Design the housing that keeps a gearmotor dry under a pool robot, and gets rid of its heat.

All lengths count from the motor's flange face, positive toward the output.
- Motor: 63 mm across, with a 78 x 4 mm flange, and terminals that end at -99. Four M3 screws hold the flange from behind, and their heads reach back to -7. It gives off 23 W.
- The open end meets a head whose collar begins at +21. The head's spigot is 81.6 mm across, with a groove of 77.3 mm from +3 to +7 for a 3 mm O-ring. From +12 it is 84.3 mm, with three radial M4 threads at +16, at 60, 180 and 300 degrees.
- The O-ring must not be cut as the parts are joined.
- The lead leaves at the far end through an M12 x 1.5 gland.
- Room: 94 mm across, and back to -116 for the housing; behind it the gland has room to -143.
- Chlorinated water at 0.5 bar outside.
- 400 a year.

Heat settles the material. Through a 1.85 mm wall of aluminium, 23 W costs about 0.01 K; an acetal wall would cost about 7 K. The cup is turned from 6061 bar in one piece, so its far end needs no weld, and is hard anodised against the water.

The motor slides into a 63.3 mm bore on thermal paste, inside a body of 67 mm. At 0.5 bar the wall sees 0.05 x 33.5 / 1.85 = 0.9 MPa. The floor, from -112 to -106, is 6 mm thick to give the gland four turns of thread.

The body widens to 89 mm at the mouth. The O-ring seals in an 82 mm seat, squeezed to 2.35 mm, or 22%. Outside the seat the bore opens to 84.6 mm. The ring stands 83.3 mm across in its groove, so it passes the three 4.5 mm screw holes without touching them, and a short cone then leads it into the seat. Water pressure pushes the cup on to its head, so the screws only keep it there.

The model, in build123d:

```python
"""Drive casing."""

import math
from build123d import *

CLEAR = {3: 3.4, 4: 4.5, 5: 5.5, 6: 6.6}
CASE_D, CASE_SEAT, CASE_SEAT_Z, CASE_RELIEF, CASE_RELIEF_Z = 89, 82, 8, 84.6, 11.6  # the O-ring passes the screw holes untouched, in the wide mouth
CASE_BODY_D, CASE_SHOULDER_Z, CASE_END_Y, CASE_FLOOR = 67, -8, 31, 6  # the drives' aluminium cups give 23 W each to the water for 15 K
HEAD_Y = 143
HEAD_SPIGOT = 21
LOCK_Z = 16
LOCK_ANGLES = (60, 180, 300)
MOTOR_D = 63
MOTOR_SEAT = MOTOR_D + 0.3  # each motor slides in on thermal paste
DRIVE_GLAND_R, DRIVE_GLAND_ANGLE = 22, 30


def polar(r, angle):
    return r * math.cos(math.radians(angle)), r * math.sin(math.radians(angle))


def outline(points):
    """A face through (x, y) corners; a third number rounds that corner."""
    with BuildSketch(mode=Mode.PRIVATE) as shape:
        with BuildLine():
            Polyline(*[p[:2] for p in points], close=True)
        make_face()
        for x, y, *radius in points:
            if radius and radius[0] > 0:
                fillet(shape.vertices().sort_by_distance((x, y, 0))[0], radius[0])
    return shape.sketch


def turned(points, mode=Mode.ADD):
    """Revolves an (r, z) outline about Z."""
    revolve(Plane.XZ * outline(points), Axis.Z, mode=mode)


def bore(d, depth, at=(0, 0, 0), along=(0, 0, 1)):
    """A hole that starts at a point and runs along a direction."""
    add(Solid.make_cylinder(d / 2, depth, Plane(at, z_dir=along)), mode=Mode.SUBTRACT)


CASE_START = CASE_END_Y - HEAD_Y
CASE_MOUTH = [(CASE_RELIEF / 2 + 0.5, HEAD_SPIGOT), (CASE_RELIEF / 2, HEAD_SPIGOT - 0.5), (CASE_RELIEF / 2, CASE_RELIEF_Z), (CASE_SEAT / 2, CASE_SEAT_Z)]


def lock_holes():
    for angle in LOCK_ANGLES:
        bore(CLEAR[4], 10, (*polar(CASE_SEAT / 2 - 2, angle), LOCK_Z), (*polar(1, angle), 0))


def casing_outside():
    r, body = CASE_D / 2, CASE_BODY_D / 2
    return [(body - 1, CASE_START), (body, CASE_START + 1), (body, CASE_SHOULDER_Z - 5), (r, CASE_SHOULDER_Z - 1.5), (r, HEAD_SPIGOT)]


def casing_inside():
    r = MOTOR_SEAT / 2
    return [*CASE_MOUTH, (CASE_SEAT / 2, CASE_SHOULDER_Z), (r + 1, CASE_SHOULDER_Z), (r, CASE_SHOULDER_Z - 1), (r, CASE_START + CASE_FLOOR)]


with BuildPart() as part:
    turned([(0, CASE_START), *casing_outside(), *casing_inside(), (0, CASE_START + CASE_FLOOR)])
    bore(12, CASE_FLOOR, (*polar(DRIVE_GLAND_R, DRIVE_GLAND_ANGLE), CASE_START))  # M12 x 1.5 for the gland
    lock_holes()

result = part.part
```
